This is the weatherproof head of a patrol robot. It shelters two cameras, carries a lidar and leads their cables down to the body.

Datum: centreline; the head base's top is z 0; the camera plate's front is y 0, with y rearward.
- Base: M4 screws from below at x ±27, y 28 and x 0, y 98.
- Camera plate: 77.4 × 68.4, 3 thick, centred at z 37.5, on 3 mm foam squeezed to 2. M3 screws at ±31, ±27 from its centre.
- Cameras behind it: 66 × 44, reaching y 34; their cables run straight back to y 63.
- Lidar frame: 72 × 60, on top at z 75; M3 screws at x ±19, y 12 and 56.
- Rear support: a dome top at z -18, axis at y 208, with three M4 screws from below on an 18 radius, evenly spaced, one of them straight behind the axis.
- Cables: two of 3.5 and one of 4 go down through the dome's 24 mm bore. The 4 mm one comes in from outside, as does a lamp lead.
- Knocks of 50 N, rain and sun. 60 a year.

The head is a long hollow box that tapers into a hollow post, with screw points on three sides. A mould would need several cores for 60 a year. Powder-printed PA12 makes it in one piece, without draft, and paint seals it.

The walls are 3 mm and the section 84 × 75 mm, which takes the camera plate with 0.3 mm of play. Behind the plate a rim leaves an opening of 68 × 59 mm. Screw bosses fill its corners, but the cameras still pass. Four small stops stand 2 mm proud of the rim and set the foam's squeeze. The roof's bowed edge runs nearly 8 mm ahead of the plate at its middle and shelters the lenses.

The rear narrows into a 48 mm post with a 24 mm bore that continues the dome's. Two 7 mm holes, one in the post's top and one in a side wall, take rubber bushes for the outside leads.

Nylon threads wear, so every screw goes into a heat-set insert where the plastic is thick.

The model, in build123d:

```python
"""Head housing, drawn in the robot's coordinates: the brief's z 0 is z 455 here and its y 0 is y -233. The axes point the same way."""

from math import copysign, cos, radians, sin
from build123d import *

GASKET_GAP = 2
TRUSS_Z = 414
TRUSS_T = 8
TRUSS_TOP = TRUSS_Z + TRUSS_T
BASE_H = 33
BASE_TOP = TRUSS_TOP + BASE_H
HEAD_SCREWS = [(27, -205), (-27, -205), (0, -135)]
HEAD_W, HEAD_TOP, HEAD_R, HEAD_WALL, HEAD_FRONT, VISOR, VISOR_H = 84, 530, 11, 3, -235, 6, 11
HEAD_ROWS = [(-100, HEAD_W, BASE_TOP, HEAD_TOP), (-80, 76, 459, 528), (-55, 56, 470, 521), (-30, 40, 478, 511)]  # y, width, underside, top
HEAD_MID, VISOR_BOW = (BASE_TOP + HEAD_TOP) / 2, 4
SIDE_PLUG_AT, SIDE_PLUG_D, SIDE_PLUG_X, CAP_R, CAP_SEAM = (-94, 512), 7, 40, 14, 0.8  # shallow recesses in the head's sides and a ring groove in the post's top, for looks only: there is no plug and no separate cap
POST_Y, POST_R, POST_TOP, POST_BORE, POST_SCREW_R = -25, 24, 515, 24, 18
DOME_TOP = 437
FACE_Y = -233
FACE_T = 3
FACE_SCREWS, FACE_BOSS, FACE_PIP, FACE_OPENING = [(sx * 31, sz * 27) for sx in (1, -1) for sz in (1, -1)], 16, 7.5, (68, 59)
CAGE_Y = -199
CAGE_SCREWS = [(sx * 19, sy * 22) for sx in (1, -1) for sy in (1, -1)]
LEAD_X = 7
POST_LANES = {"lidar": (LEAD_X, -5, 4), "thermal": (0, 3, 3.5), "colour": (-6, 3, 3.5), "radio": (7, 5, 2), "wireless": (-6, -5, 2)}  # x and y from the post's axis, and size, of each cable; radio and wireless start below the dome's top, so only the first three pass through this post
SIDE_LEAD_AT, LEAD_BUSH_HOLE = (-85, 482), 7
INSERT = {3: (4, 4), 4: (5, 6)}  # heat-set inserts: hole and length


def polar(r, angle):
    return r * cos(radians(angle)), r * sin(radians(angle))


def bolt_circle(r, count, first=0):
    return [polar(r, first + 360 * k / count) for k in range(count)]


def shifted(points, by):
    return [(x + by[0], y + by[1]) for x, y in points]


def chamfered(outline):
    """An outline of (r, z) or (r, z, chamfer), with its chamfers worked out."""
    points = []
    for before, here, after in zip(outline[-1:] + outline, outline, outline[1:] + outline[:1]):
        corner = Vector(here[:2])
        points += [corner + (Vector(p[:2]) - corner).normalized() * here[2] for p in (before, after)] if len(here) > 2 else [corner]
    return [(p.X, p.Y) for p in points]


def half_section(outline):
    """The sketch that a turned piece is revolved from."""
    with BuildSketch(Plane.XZ) as section:
        Polygon(*chamfered(outline), align=None)
    return section.sketch


def ring_section(inner_r, outer_r, z0, z1):
    return half_section([(inner_r, z0), (outer_r, z0), (outer_r, z1), (inner_r, z1)])


def circles(plane, places, d):
    with BuildSketch(plane) as sketch:
        with Locations(*places):
            Circle(d / 2)
    return sketch.sketch


def level(z):
    return Plane.XY.offset(z)


def across(y):
    """A plane that faces the front; its axes are x and z."""
    return Plane.XZ.offset(-y)


def beside(x):
    """A plane that faces right; its axes are y and z."""
    return Plane.YZ.offset(x)


def head_section(y, width, z0, z1, wall=0):
    with BuildSketch(across(y)) as section:
        with Locations((0, (z0 + z1) / 2)):
            RectangleRounded(width - 2 * wall, z1 - z0 - 2 * wall, HEAD_R - wall)
    return section.sketch


nose, ledge = HEAD_FRONT - VISOR, FACE_Y + FACE_T
with BuildPart() as head:
    loft([head_section(*row) for row in HEAD_ROWS])
    extrude(head_section(*HEAD_ROWS[0]), HEAD_ROWS[0][0] - nose)
    with BuildSketch(across(POST_Y)) as post:
        Polygon((0, DOME_TOP), (POST_R, DOME_TOP), (POST_R, POST_TOP), (0, POST_TOP), align=None)
        fillet(post.vertices().sort_by_distance((POST_R, POST_TOP))[0], 7)
    revolve(axis=Axis((0, POST_Y, 0), (0, 0, 1)))
    with BuildSketch(Plane.YZ):
        Polygon((HEAD_FRONT, BASE_TOP - 1), (HEAD_FRONT, HEAD_TOP - VISOR_H), (nose, HEAD_TOP - HEAD_WALL), (nose - 1, HEAD_TOP - HEAD_WALL), (nose - 1, BASE_TOP - 1), align=None)
    extrude(amount=HEAD_W, both=True, mode=Mode.SUBTRACT)
    with BuildSketch(level(HEAD_MID)):  # the visor's bowed edge
        with BuildLine():
            x = HEAD_W / 2 + 1
            ThreePointArc((-x, nose + VISOR_BOW), (0, nose + 0.2), (x, nose + VISOR_BOW))
            Polyline((x, nose + VISOR_BOW), (x, nose - 1), (-x, nose - 1), (-x, nose + VISOR_BOW))
        make_face()
    extrude(amount=HEAD_TOP - HEAD_MID, dir=(0, 0, 1), mode=Mode.SUBTRACT)
    for s in (1, -1):
        extrude(circles(beside(s * SIDE_PLUG_X), [SIDE_PLUG_AT], SIDE_PLUG_D), s * HEAD_WALL, mode=Mode.SUBTRACT)
    revolve(Pos(0, POST_Y) * ring_section(CAP_R, CAP_R + CAP_SEAM, POST_TOP - CAP_SEAM, POST_TOP), Axis((0, POST_Y, 0), (0, 0, 1)), mode=Mode.SUBTRACT)
    # the room inside, its bosses and the cable way down the post
    loft([head_section(*row, HEAD_WALL + 0.5) for row in HEAD_ROWS], mode=Mode.SUBTRACT)
    extrude(head_section(*HEAD_ROWS[0], HEAD_WALL), HEAD_ROWS[0][0] - nose, mode=Mode.SUBTRACT)
    extrude(circles(level(DOME_TOP), [(0, POST_Y)], POST_BORE), POST_TOP - DOME_TOP - 6, mode=Mode.SUBTRACT)
    with BuildSketch(across(ledge + GASKET_GAP)):
        with Locations((0, HEAD_MID)):
            Rectangle(HEAD_W, HEAD_TOP - BASE_TOP)
            RectangleRounded(*FACE_OPENING, 3, mode=Mode.SUBTRACT)
        with Locations(*[(x + copysign(4, x), HEAD_MID + z + copysign(4, z)) for x, z in FACE_SCREWS]):
            Rectangle(FACE_BOSS, FACE_BOSS)
        with Locations((0, HEAD_MID)):
            RectangleRounded(HEAD_W - 2, HEAD_TOP - BASE_TOP - 2, HEAD_R - 1, mode=Mode.INTERSECT)
    extrude(amount=-8)
    extrude(circles(across(ledge), shifted(FACE_SCREWS, (0, HEAD_MID)), FACE_PIP), -GASKET_GAP)
    extrude(circles(across(ledge), shifted(FACE_SCREWS, (0, HEAD_MID)), INSERT[3][0]), -8, mode=Mode.SUBTRACT)
    extrude(circles(level(BASE_TOP + 1), HEAD_SCREWS, 11), 9)
    extrude(circles(level(BASE_TOP), HEAD_SCREWS, INSERT[4][0]), 8, mode=Mode.SUBTRACT)
    extrude(circles(level(HEAD_TOP - 1), shifted(CAGE_SCREWS, (0, CAGE_Y)), 8), -6)
    extrude(circles(level(HEAD_TOP), shifted(CAGE_SCREWS, (0, CAGE_Y)), INSERT[3][0]), -5.5, mode=Mode.SUBTRACT)
    extrude(circles(level(DOME_TOP), shifted(bolt_circle(POST_SCREW_R, 3, 90), (0, POST_Y)), INSERT[4][0]), 9, mode=Mode.SUBTRACT)
    extrude(circles(level(POST_TOP), [(LEAD_X, POST_Y + POST_LANES["lidar"][1])], LEAD_BUSH_HOLE), -8, mode=Mode.SUBTRACT)
    extrude(circles(beside(HEAD_W / 2), [SIDE_LEAD_AT], LEAD_BUSH_HOLE), -10, mode=Mode.SUBTRACT)

result = head.part
```
